- Keeps two loose cables out of a toothed belt inside a robot's wrist.
- Origin: the large pulley's axis, on the housing's cover seam. x runs away from the motor, y to the side, z toward the cover.
- Pulley: Ø75, top at z = 1. The belt lies from z = -16.5 to -1.5 and runs at up to 12 m/s to a small pulley at x = -197. At x = -115 its outer faces are at y = ±28.
- A Ø36 tube on the axis ends at z = 6 and turns ±125°.
- M5 threads at (-85, ±61), (-25, ±60) and (-75, 0), with 3 mm spacer rings on them.
- Cover-screw bosses, Ø16: (-130, ±69), (-45, ±75), (49, ±57).
- The cables, Ø7 and Ø6, rise past the belt at about x = -136, y = ±45. Clips on the first two screws hold them, and they loop at z = 14.
- Dry, closed room. 1,200 a year.

The cables threaten the belt from two directions: from above, where they loop, and from the side, where they rise. One sheet with two bent skirts covers both.

It is laser-cut from 1.52 mm mild steel, bent twice and zinc-plated. On the spacers it lies 2 mm above the pulley.

The main area covers the large pulley and reaches x = 55. A Ø38 eye leaves 1 mm round the turning tube. Its edges step in to y = ±64 beside the bosses at x = -45, which leaves 3 mm.

A tongue reaches back over the belt to x = -155. Its skirts stand with their outer faces at y = ±35, about 5 mm outside the belt at its widest point there and 6 mm inside the cables. They are 24 mm deep and end 4.5 mm below the belt's lower edge, so a sagging cable cannot slip under.

All five holes are Ø5.5. Two also take the cable clips.

The model, in FreeCAD:

```python
"""Belt guard. Here the large pulley's axis is at x = 1035, and z = 0 is the sheet's underside, 3 mm above the cover seam."""

import math

import FreeCAD as App
import Part
from FreeCAD import Vector

FOREARM_LENGTH = 1035


def both(points):
    """A half outline and its mirror image about the first axis."""
    return [*points, *[(p[0], -p[1], *p[2:]) for p in reversed(points) if p[1]]]


def pairs(points):
    return [(u, side * v) for u, v in points for side in (1, -1)]


METRIC = {5: dict(clear=5.5)}
GUARD_TUBE = dict(d=36)  # the turning tube
BELT_GUARD = dict(
    thick=1.52, holes=[*pairs([(950, 61), (1010, 60)]), (960, 0)], m=5,
    tongue=(880, 920, 35), skirt=24, eye=GUARD_TUBE["d"] + 2,
    outline=[(936, 35, 3), (936, 68, 4), (962, 68, 4), (975, 64), (1000, 64),
             (1006, 67, 4), (1030, 67, 10), (1074, 42, 20), (1090, 28, 12)])


def outline(points):
    """A closed face through the points; a third number rounds that corner."""
    corners = [Vector(p[0], p[1], 0) for p in points]
    bends = []
    for i, p in enumerate(points):
        corner = corners[i]
        if len(p) > 2:
            r = p[2]
            back = (corners[i - 1] - corner).normalize()
            ahead = (corners[(i + 1) % len(corners)] - corner).normalize()
            angle = back.getAngle(ahead) / 2
            reach = r / math.tan(angle)
            middle = corner + (back + ahead).normalize() * (r / math.sin(angle) - r)
            bends.append((corner + back * reach, middle, corner + ahead * reach))
        else:
            bends.append((corner,))
    edges = []
    for i, bend in enumerate(bends):
        if len(bend) == 3:
            edges.append(Part.Arc(*bend).toShape())
        edges.append(Part.LineSegment(bend[-1], bends[(i + 1) % len(bends)][0]).toShape())
    return Part.Face(Part.Wire(edges))


def belt_guard_flat(half):
    """The guard without its skirts; the tongue is this wide to each side."""
    guard = BELT_GUARD
    t, x0 = guard["thick"], guard["tongue"][0]
    points = both([(x0, half), (guard["outline"][0][0], half, 3), *guard["outline"][1:]])
    flat = outline(points).extrude(Vector(0, 0, t))
    holes = [Part.makeCylinder(METRIC[guard["m"]]["clear"] / 2, t + 2, Vector(x, y, -1))
             for x, y in guard["holes"]]
    holes.append(Part.makeCylinder(guard["eye"] / 2, t + 2, Vector(FOREARM_LENGTH, 0, -1)))
    return flat.cut(holes)


t, (x0, x1, z) = BELT_GUARD["thick"], BELT_GUARD["tongue"]
guard = belt_guard_flat(z - 2 * t)

half = [(z - 2 * t - 1, 0), (z - t, 0, t), (z - t, -BELT_GUARD["skirt"]),
        (z, -BELT_GUARD["skirt"]), (z, t, 2 * t), (z - 2 * t - 1, t)]
profile = outline(half)
# the profile's x and y lie along y and z
profile.Placement = App.Placement(Vector(x0, 0, 0), App.Rotation(Vector(1, 1, 1), 120))
skirt = profile.extrude(Vector(x1 - x0, 0, 0))

result = guard.multiFuse([skirt, skirt.mirror(Vector(0, 0, 0), Vector(0, 1, 0))]).removeSplitter()
Part.show(result)
```
